- Drives the output gear of a micro servo at 4:1, turned by a steel wheel pressed onto it.
- Datum: the pinion's lower end, z 0, on a fixed 1.11 mm pin.
- Below: another gear's end at z −0.02 mm, 3.25 mm across at its tips.
- Wheel: bore 2.40 mm, from z 0.18 to 1.58, fitted from below; it passes on 0.054 N m.
- Output gear: 32 teeth, module 0.3, 20°, profile shift −0.5, tip 9.9 mm, hardened, z 1.88 to 4.08, centres 6.0 mm. Tooth load 43 N at stall.
- Above: the case's ceiling at z 5.63 mm, in a pocket 3.7 mm wide. Ceiling and lower gear are all that hold the pinion along the pin.
- Runs greased at up to about 530 rpm, both ways.
- Make 200,000 a year.

Eight teeth at module 0.3 give the 4:1. A profile shift of +0.5 thickens their roots and nearly removes undercut. The root circle is 1.95 mm and the bore 1.15, which leaves 0.40 mm of steel and 0.04 mm of play on the pin.

At 43 N on a 2.2 mm face, contact pressure is about 1,500 MPa, so the 42CrMo4 is hobbed and then hardened to 50 HRC. The pinion is separate from its wheel because a hob could not cut up to the wheel's face.

At the lower end the teeth are turned down to a 2.43 mm spigot. The stubs left there bite into the wheel's 2.40 mm bore, up to a shoulder at z 1.58. Below them, a 1.93 mm collar keeps the wheel off the gear underneath.

The teeth run on past the output gear to z 5.52, so the ceiling keeps the pinion from climbing.

CAD program (build123d, mm):

```python
"""Third pinion."""

import math
from typing import NamedTuple
from build123d import *

UPPER_SEAM = 17.7
MODULE, PRESSURE = 0.3, 20


class Gear(NamedTuple):
    teeth: int
    shift: float
    tip_d: float
    backlash: float

    @property
    def root_d(self):
        return MODULE * (self.teeth - 2.5 + 2 * self.shift)


class Stage(NamedTuple):
    """The wheel that a pinion drives, its underside and its face width."""

    wheel: Gear
    z: float
    face: float

    @property
    def centres(self):
        return MODULE * (PINION.teeth + self.wheel.teeth) / 2

    @property
    def ratio(self):
        return self.wheel.teeth / PINION.teeth

    @property
    def top(self):
        return self.z + self.face


BACKLASH = 0.025
PINION = Gear(8, 0.5, 3.25, 0)
SMALL_WHEEL = Gear(29, -0.5, 9.06, BACKLASH)
WHEEL = Gear(32, -0.5, 9.96, BACKLASH)
STAGE_1 = Stage(SMALL_WHEEL, 17.85, 0.8)
STAGE_2 = Stage(WHEEL, 18.85, 0.8)
STAGE_3 = Stage(WHEEL, 19.95, 1.4)
GAP = 0.02
BREAK = 0.1
SEAT_D, SPIGOT_D, THRUST_D, TOOTH_CHAMFER, END_PLAY, GREASE = 2.4, 2.45, PINION.root_d - GAP, 0.2, 0.15, 0.02
STEEL_SPIGOT_D = 2.43  # a lighter fit in the steel wheel, which yields less than brass and would close the pinion's bore
PIN_BORE = 1.15
BEARING_Z = 25.4


class Cluster(NamedTuple):
    """A compound gear: the stage of its wheel, its bore, the heights of its two ends and its pinion's spigot."""

    stage: Stage
    bore: float
    z0: float
    z1: float
    spigot: float = SPIGOT_D


GEAR_1 = Cluster(STAGE_1, PIN_BORE, UPPER_SEAM + GREASE, STAGE_2.top + BREAK)
GEAR_3 = Cluster(STAGE_3, PIN_BORE, GEAR_1.z1 + GREASE, BEARING_Z - END_PLAY + 2 * GREASE, STEEL_SPIGOT_D)


def polar(radius, angle):
    return radius * math.cos(angle), radius * math.sin(angle)


def teeth(gear, z=0.0):
    """The outline of an involute spur gear at height z, one tooth on +X, the bottom clearance rounded."""
    pressure, pitch = math.radians(PRESSURE), 2 * math.pi / gear.teeth
    base, root, tip = MODULE * gear.teeth / 2 * math.cos(pressure), gear.root_d / 2, gear.tip_d / 2
    thickness = MODULE * (math.pi / 2 + 2 * gear.shift * math.tan(pressure)) - gear.backlash

    def half(radius):
        roll = math.acos(min(base / radius, 1))
        return thickness / (MODULE * gear.teeth) + math.tan(pressure) - pressure - math.tan(roll) + roll

    start, foot = max(base, root), root + MODULE / 4
    radii = [start + (tip - start) * share for share in (0, 0.15, 0.4, 0.7, 1)]
    with BuildSketch(Plane.XY.offset(z)) as outline:
        with BuildLine():
            for mid in (k * pitch for k in range(gear.teeth)):
                for side in (-1, 1):
                    Spline([polar(r, mid + side * half(r)) for r in radii])
                    if foot < start:
                        Line(polar(foot, mid + side * half(start)), polar(start, mid + side * half(start)))
                ThreePointArc(polar(tip, mid - half(tip)), polar(tip, mid), polar(tip, mid + half(tip)))
                ThreePointArc(polar(foot, mid + half(start)), polar(root, mid + pitch / 2), polar(foot, mid + pitch - half(start)))
        make_face()
    return outline.sketch


def turned(points):
    """The half section of a round piece about Z, from (diameter, z) corners."""
    with BuildSketch(Plane.XZ) as section:
        Polygon(*[(d / 2, z) for d, z in points], align=None)
    return section.sketch


def pinion_contour(cluster):
    """(diameter, z) along a pinion's blank: thrust collar, spigot and shoulder."""
    collar, shoulder = cluster.stage.z - cluster.z0, cluster.stage.top - cluster.z0
    return [(THRUST_D, 0), (THRUST_D, collar), (cluster.spigot - BREAK, collar), (cluster.spigot, collar + BREAK), (cluster.spigot, shoulder), (PINION.tip_d, shoulder)]


def tooth_chamfer(tip_d, z, size):
    """The half section of what a chamfer takes off the upper ends of teeth."""
    return turned([(tip_d - 2 * size, z), (tip_d + 2 * size, z), (tip_d + 2 * size, z - 2 * size)])


cluster = GEAR_3

length = cluster.z1 - cluster.z0
with BuildPart() as pinion:
    extrude(teeth(PINION), length)
    revolve(turned([*pinion_contour(cluster), (2 * SEAT_D, cluster.stage.top - cluster.z0), (2 * SEAT_D, 0)]), Axis.Z, mode=Mode.SUBTRACT)
    revolve(tooth_chamfer(PINION.tip_d, length, TOOTH_CHAMFER), Axis.Z, mode=Mode.SUBTRACT)
    with Locations(-Plane.XY):
        CounterSinkHole(cluster.bore / 2, (cluster.bore + BREAK) / 2, counter_sink_angle=90)

result = pinion.part
```
